Datum: the body's vertical axis, with z = 0 in the plane of the arms' axes. Angles run from +x.

- Job: close the lower half of a drone's body against drizzle and dust. It carries no thrust.
- Upper shell: meets it at z = 0, radius 139, over a 0.5 mm sealant bead.
- Eight 32 mm arms, at 22.5 degrees and every 45 from there. Each wears 1 mm foam tape at radius 156.5 to 162.5, to be squeezed to 0.6.
- Lower frame: 268 across, z = -21 to -19. The shell passes up over it. Four M3 posts end at z = -61, radius 104, at 0, 102, 180 and 270 degrees.
- Belly cover: radius 118 at z = -60; four M3 screws at radius 98, at 62, 118, 247 and 293 degrees.
- Landing legs in 13 mm sleeves pass at x = ±102, y = ±62, and rise 14.
- Hands must reach a 100 mm circuit board from below.
- Aerials are stuck inside. Outdoor sun.
- 200 a year.

Aerials behind the wall rule out metal and carbon, and sunlight points to ASA. At 200 a year a vacuum form is far cheaper than an injection mould of this width, so the shell is formed, routed and painted, with a 1.6 mm wall.

Its rim lies at the arms' axes, so it has eight half-sockets and leaves the form in one pull. They are 33.2 mm inside, which squeezes the tape to 0.6 mm and keeps the arms off the plastic. Wide flares blend them into the body.

At the bottom the skin steps in by 2.6 mm to take the cover's edge, then turns inward as a flange. The opening is 216 mm across for hands and tools. Ears reach into it: 12 mm wide at the posts and 20 mm at the cover's screws, where the holes are 5 mm for rivet nuts. Slots 16 mm wide leave the legs' sleeves 1.5 mm a side. For the legs' rise they also stay open by about 15 mm above each sleeve, a hole some 20 mm wide and 19 mm long on the slanting wall, which alone would let drizzle and dust in. So each slot gets a flap of 1 mm EPDM rubber, 30 mm wide and 30 mm long, bonded inside the wall by its top 8 mm only: the free 22 mm covers the hole and ends 3 mm onto the sleeve, and the rising leg lifts it. Only the play at the sleeve's sides stays open, under the body's overhang. The four flaps are separate parts, cut from sheet, and aren't drawn in the program.

CAD program (FreeCAD, mm):

```python
"""Lower shell."""

import FreeCAD as App
import Part
from FreeCAD import Vector
from math import cos, hypot, pi, radians, sin

ROTORS = 8
SECTOR = 360 / ROTORS
BEARINGS = [-90 - SECTOR / 2 - SECTOR * k for k in range(ROTORS)]  # clockwise from the nose
M3_CLEAR = 3.4
KEEL, BELLY_SEAM, LID_SEAM = -101, -60, 45
CROWN_FOOT = (101, 64)
FLANK = [(0, KEEL), (40, -98), (76, -88), (100, -75.5), (118, BELLY_SEAM), (131, -41), (137, -22), (139, 0), (137, 20), (127, LID_SEAM), (120, 52.5), CROWN_FOOT]
FLANK_TRIM = 1.18  # the blend into the crown takes this off the flank's end
WALL, FORM_R = 1.6, 2.5
SEAM_GAP, REBATE = 0.5, WALL + 1  # sealant fills the gap between the shells; the belly cover lies in the rebate
SOCKET_D, SOCKET_END, SOCKET_FLARE = 36.4, 163, 26  # a wall and its play larger than the arms, so that thrust stays out of the shells
EAR_W = 12
EAR_FILLET = 2.5
LOWER_POST_R, LOWER_POST_L, LOWER_POST_ANGLES = 104, 40, [0, 102, 180, 270]  # 102 instead of 90 leaves room for a power socket
HATCH_R = 108
BELLY_SCREW_R, BELLY_SCREWS, BELLY_EAR_W = 98, [62, 118, 247, 293], 20  # uneven, so that the cover goes on one way only
RIVET_NUT_HOLE = 5
BOW_WAY_W = 16
BOW_WAY_END = 112  # room for the legs' rise; a rubber flap inside the wall covers it
SHELL_WAY = 74.5
PLATE_T = 2
FRAME_Z = 19
FRAME_TOP = FRAME_Z + PLATE_T
HATCH_Z = -FRAME_TOP - LOWER_POST_L - WALL  # the shell's flange, outside
ROOT_R = 108  # where the arm begins
BOW_Y = 62
FAR = 200  # reaches right through the body
ORIGIN, Y_AXIS, Z_AXIS = Vector(0, 0, 0), Vector(0, 1, 0), Vector(0, 0, 1)


def corners(x, y):
    return [(sx * x, sy * y) for sy in (-1, 1) for sx in (-1, 1)]


def polar(radius, angles):
    return [(radius * cos(radians(angle)), radius * sin(radians(angle))) for angle in angles]


LOWER_POSTS = polar(LOWER_POST_R, LOWER_POST_ANGLES)
BELLY_NUTS = polar(BELLY_SCREW_R, BELLY_SCREWS)


def meridian():
    curve = Part.BSplineCurve()
    curve.interpolate(Points=[Vector(x, 0, z) for x, z in FLANK], InitialTangent=Vector(1, 0, 0), FinalTangent=Vector(-0.9, 0, 0.45))
    return curve.toShape()


def inside(edge, t, inset):
    """The point that far inside the edge."""
    tangent = edge.tangentAt(t)
    return edge.valueAt(t) + Vector(-tangent.z, 0, tangent.x) * inset


def section(inset):
    """The flank of the body's cross-section, that far inside the skin."""
    flank = meridian()
    length = flank.Length - FLANK_TRIM
    stations = [flank.FirstParameter]
    stations += [flank.getParameterByLength(length * sin(pi * k / 48)) for k in range(1, 24)]
    curve = Part.BSplineCurve()
    curve.interpolate([inside(flank, t, inset) for t in stations])
    return curve.toShape()


def parameter_at(edge, z, inset=0):
    """Where the point that far inside the edge reaches a height."""
    low, high = edge.FirstParameter, edge.LastParameter
    for _ in range(60):
        t = (low + high) / 2
        if inside(edge, t, inset).z < z:
            low = t
        else:
            high = t
    return t


def rounding(edge, level, rise, side):
    """Round the corner between a section and a level.

    The arc's centre is above (rise 1) or below (-1) the level, and inside (side 1) or outside (-1) the section.
    Gives the arc's end on the section, its end on the level, and the arc.
    """
    t = parameter_at(edge, level + rise * FORM_R, side * FORM_R)
    centre = inside(edge, t, side * FORM_R)
    start, foot = edge.valueAt(t), Vector(centre.x, 0, level)
    out = (start - centre) + (foot - centre)
    middle = centre + out * (FORM_R / out.Length)
    return t, foot, Part.Arc(start, middle, foot).toShape()


def hull(inset):
    """What the shell encloses: the body's lower half down to its flange, rebated for the belly cover, with eight flared sockets."""
    bottom, seam = Vector(0, 0, HATCH_Z + inset), BELLY_SEAM + inset
    belly, flank = section(inset + REBATE), section(inset)
    t0, foot0, arc0 = rounding(belly, bottom.z, 1, 1)
    t1, foot1, arc1 = rounding(belly, seam, -1, -1)
    t2, foot2, arc2 = rounding(flank, seam, 1, 1)
    t3 = parameter_at(flank, 0)
    profile = [
        Part.makeLine(bottom, foot0),
        arc0,
        belly.Curve.toShape(t0, t1),
        arc1,
        Part.makeLine(foot1, foot2),
        arc2,
        flank.Curve.toShape(t2, t3),
        Part.makeLine(flank.valueAt(t3), ORIGIN),
        Part.makeLine(ORIGIN, bottom),
    ]
    body = Part.Face(Part.Wire(profile)).revolve(ORIGIN, Z_AXIS, 360)

    # the lower half of a socket, along x
    socket = Part.makeCylinder(SOCKET_D / 2 - inset, SOCKET_END - ROOT_R, Vector(0, 0, ROOT_R + inset), Z_AXIS, 180)
    socket = socket.rotated(ORIGIN, Z_AXIS, -90).rotated(ORIGIN, Y_AXIS, 90)
    solid = body.fuse([socket.rotated(ORIGIN, Z_AXIS, angle) for angle in BEARINGS]).removeSplitter()
    roots = [e for e in solid.Edges if isinstance(e.Curve, Part.BSplineCurve) and e.BoundBox.ZMin > -SOCKET_D]
    return solid.makeFillet(SOCKET_FLARE + inset, roots)


def slot(start, end, width):
    """A slot along x, between the centres of its ends, down through the body."""
    r = width / 2
    outline = [
        Part.LineSegment(Vector(start, -r, 0), Vector(end, -r, 0)),
        Part.Arc(Vector(end, -r, 0), Vector(end + r, 0, 0), Vector(end, r, 0)),
        Part.LineSegment(Vector(end, r, 0), Vector(start, r, 0)),
        Part.Arc(Vector(start, r, 0), Vector(start - r, 0, 0), Vector(start, -r, 0)),
    ]
    return Part.Face(Part.Wire([curve.toShape() for curve in outline])).extrude(Vector(0, 0, -FAR))


def eared(radius, *ears):
    """A round opening into which ears reach: (the screws' radius, their angles, width)."""
    opening = Part.makeCylinder(radius, FAR, Vector(0, 0, -FAR))
    for screw_r, angles, width in ears:
        ear = slot(screw_r, screw_r + 2 * width, width)
        opening = opening.cut([ear.rotated(ORIGIN, Z_AXIS, angle) for angle in angles])
    rim = [
        e for e in opening.Edges
        if isinstance(e.Curve, (Part.Line, Part.LineSegment))
        and e.BoundBox.ZLength > FAR / 2
        and abs(hypot(e.CenterOfMass.x, e.CenterOfMass.y) - radius) < 0.01
    ]
    return opening.makeFillet(EAR_FILLET, rim)


def bow_ways(start):
    """Round the bows' rubber sleeves, where they cross the belly's seam."""
    reach = (BOW_WAY_END - start - BOW_WAY_W) / 2
    way = slot(-reach, reach, BOW_WAY_W)
    return [way.translated(Vector(x, y, 0)) for x, y in corners((start + BOW_WAY_END) / 2, BOW_Y)]


def lower_shell_cuts():
    cuts = [eared(HATCH_R, (LOWER_POST_R, LOWER_POST_ANGLES, EAR_W), (BELLY_SCREW_R, BELLY_SCREWS, BELLY_EAR_W))]
    cuts += bow_ways(SHELL_WAY)
    for points, diameter in ((LOWER_POSTS, M3_CLEAR), (BELLY_NUTS, RIVET_NUT_HOLE)):
        cuts += [Part.makeCylinder(diameter / 2, FAR, Vector(x, y, -FAR)) for x, y in points]
    return cuts


shell = hull(0).common(Part.makeBox(2 * FAR, 2 * FAR, FAR, Vector(-FAR, -FAR, -FAR - SEAM_GAP / 2)))
shell = shell.cut(hull(WALL))
shell = shell.cut(lower_shell_cuts())

result = shell
Part.show(result)
```
